- The foot of a 2.7 m mast that carries a powder gun lift; it joins the mast to the frame below.
- Datum: middle of the mast's front face, x to the rear, y across.
- Welded on top: the mast, x 0 to 60 and y ±80; two 8 mm upright plates, x 60 to 216, outer faces at y ±50.
- Frame bolts: M10 at x 30 and 251, y ±110.
- Encoder bracket: two M6 screws at x 126.1 and 164.1, y -107. Earth lug: M4 at x 81, y -120.
- Room: 1 mm ahead of the datum, where a panel stands; 288 mm behind it; 185 mm to each side.
- Load: 0.7 kNm tilting forward at a hard stop, so each rear bolt pulls 1.6 kN.
- Indoors, with powder dust. 200 a year.

Tilting forward, the mast lifts the plate at its rear bolts, which stand 60 mm outside the uprights and 35 mm behind their ends, so 70 mm from the nearest weld. One bolt gives 1,600 N x 0.07 m = 112 Nm. A strip 60 mm wide and 10 mm thick has 1,000 mm³, so the stress is 112 MPa. S235 carries that and welds easily to the mast.

The plate is a flat laser blank of 276 x 270 mm with 10 mm corners. Its front edge is flush with the mast, because the panel is only 1 mm further on. The other three edges lie 25 mm outside the bolt centres.

The four bolt holes are 11 mm. The encoder and earth holes are tapped straight into the 10 mm plate, so nobody has to reach underneath with a nut. The earth lug's seat is masked when the plate is coated, since paint would insulate it.

CAD program (FreeCAD, mm):

```python
"""Base plate. The origin lies on its underside, 206 mm behind the mast's front face; x runs to the rear."""

import FreeCAD as App
import Part
from FreeCAD import Vector

MAST_FRONT = -206
MAST_DEPTH = 60
MAST_BACK = MAST_FRONT + MAST_DEPTH
BASE_T, BASE_BACK, BASE_HALF = 10, 70, 135
BASE_BOLT_X, BASE_BOLT_Y, BASE_EARTH_AT = (-176, 45), 110, (-125, -120)
TRACK_X = MAST_BACK + 15
ROLLER_STAND = 15
CARRIAGE_X = TRACK_X + ROLLER_STAND
PULLEY_R = 69.1
CLAMP_T = 14
DRIVE_X = CARRIAGE_X - CLAMP_T + PULLEY_R
ENCODER_Y = -129
BRACKET_HOLE = (19, 22)
CLEARANCE = {3: 3.4, 4: 4.5, 5: 5.5, 6: 6.6, 8: 9, 10: 11, 12: 13.5}
SIDES = (-1, 1)
Z = Vector(0, 0, 1)


def rounds(points, way, d, length):
    """Cylinders that start at the points and run along way."""
    return [Part.makeCylinder(d / 2, length, Vector(*p), way) for p in points]


BASE_BOLTS = [(x, side * BASE_BOLT_Y) for x in BASE_BOLT_X for side in SIDES]
ENCODER_FEET = [(DRIVE_X + side * BRACKET_HOLE[0], ENCODER_Y + BRACKET_HOLE[1]) for side in SIDES]

base = Part.makeBox(BASE_BACK - MAST_FRONT, 2 * BASE_HALF, BASE_T, Vector(MAST_FRONT, -BASE_HALF, 0))
base = base.makeFillet(10, [e for e in base.Edges if e.BoundBox.ZLength > BASE_T / 2])
base = base.cut(
    rounds([(*p, 0) for p in BASE_BOLTS], Z, CLEARANCE[10], BASE_T)
    + rounds([(*p, 0) for p in ENCODER_FEET], Z, 6, BASE_T)
    + rounds([(*BASE_EARTH_AT, 0)], Z, 4, BASE_T)
)

result = base
Part.show(result)
```
